- Covers an opening in an excavator's cab floor, under the driver's seat, through which a fitter reaches the slew drive.
- Datum: the opening's centre; x rearward, y right.
- Opening: 370 mm along x, 420 across.
- Floor: 6 mm steel with four M6 threads at x ±199, y ±170. Screws are M6 x 12.
- The seat's base stands round it. Free floor inside: 514 mm along x, from -232 to 282, and 470 across, from y -230 to 240.
- Nobody steps here. It keeps out dust, noise and heat.
- 20 a year.

The seat's base leaves only 20 mm to the left of the opening and 30 to the right, but more in front and behind. So the cover overlaps by 10 mm at the sides, which is enough to rest on, and by 26 mm at the front and rear, where the screws go. Each hole is then 14 mm outside the opening and 12 mm from the cover's edge.

That makes a plate of 422 x 440 mm with 8 mm corners. I cut it by laser from 3 mm mild steel. It lies flat without folded edges and weighs 4.4 kg, so one hand lifts it. The M6 x 12 screws keep 9 mm below it, enough for a 3 mm foam strip and the floor's full 6 mm of thread. The 6.6 mm holes take up the difference between two separately cut plates.

Bare steel on steel would not keep out dust and noise: between screws 340 and 398 mm apart two sheets that are not quite flat leave gaps. So 1.6 m of self-adhesive closed-cell foam strip, 8 mm wide and 3 thick, is stuck to the painted underside all round the opening, inside the screws. It fits the 10 mm overlap at the sides. The screws are turned until the foam beside them is about half as thick, and go in with threadlocker, since foam alone does not keep them tight.

The part in CadQuery (millimetres):

```python
"""Seat hatch. The origin is on the excavator's slewing axis: the opening's centre lies at x = -75, y = -370, and the cover's underside on z = 0. The foam strip between it and the floor is not drawn."""

import cadquery as cq

CLEAR = {3: 3.4, 4: 4.5, 6: 6.6, 8: 9, 10: 11, 12: 13.5, 16: 17.5, 20: 22}  # ISO 273, medium


def grid(xs, ys):
    return [(x, y) for x in xs for y in ys]


SEAT_HATCH, SEAT_HATCH_SCREWS = (-260, 110, -580, -160), grid((-274, 124), (-540, -200))  # over the slew drive, the pilot block and the batteries' trays


def make_seat_hatch():
    x0, x1, y0, y1 = SEAT_HATCH
    return (
        cq.Workplane("XY")
        .center((x0 + x1) / 2, (y0 + y1) / 2)
        .rect(x1 - x0 + 2 * 26, y1 - y0 + 2 * 10)
        .extrude(3)
        .edges("|Z")
        .fillet(8)
        .faces("<Z")
        .workplane(origin=(0, 0, 0), invert=True)
        .pushPoints(SEAT_HATCH_SCREWS)
        .circle(CLEAR[6] / 2)
        .cutBlind(3)
    )


result = make_seat_hatch()
```
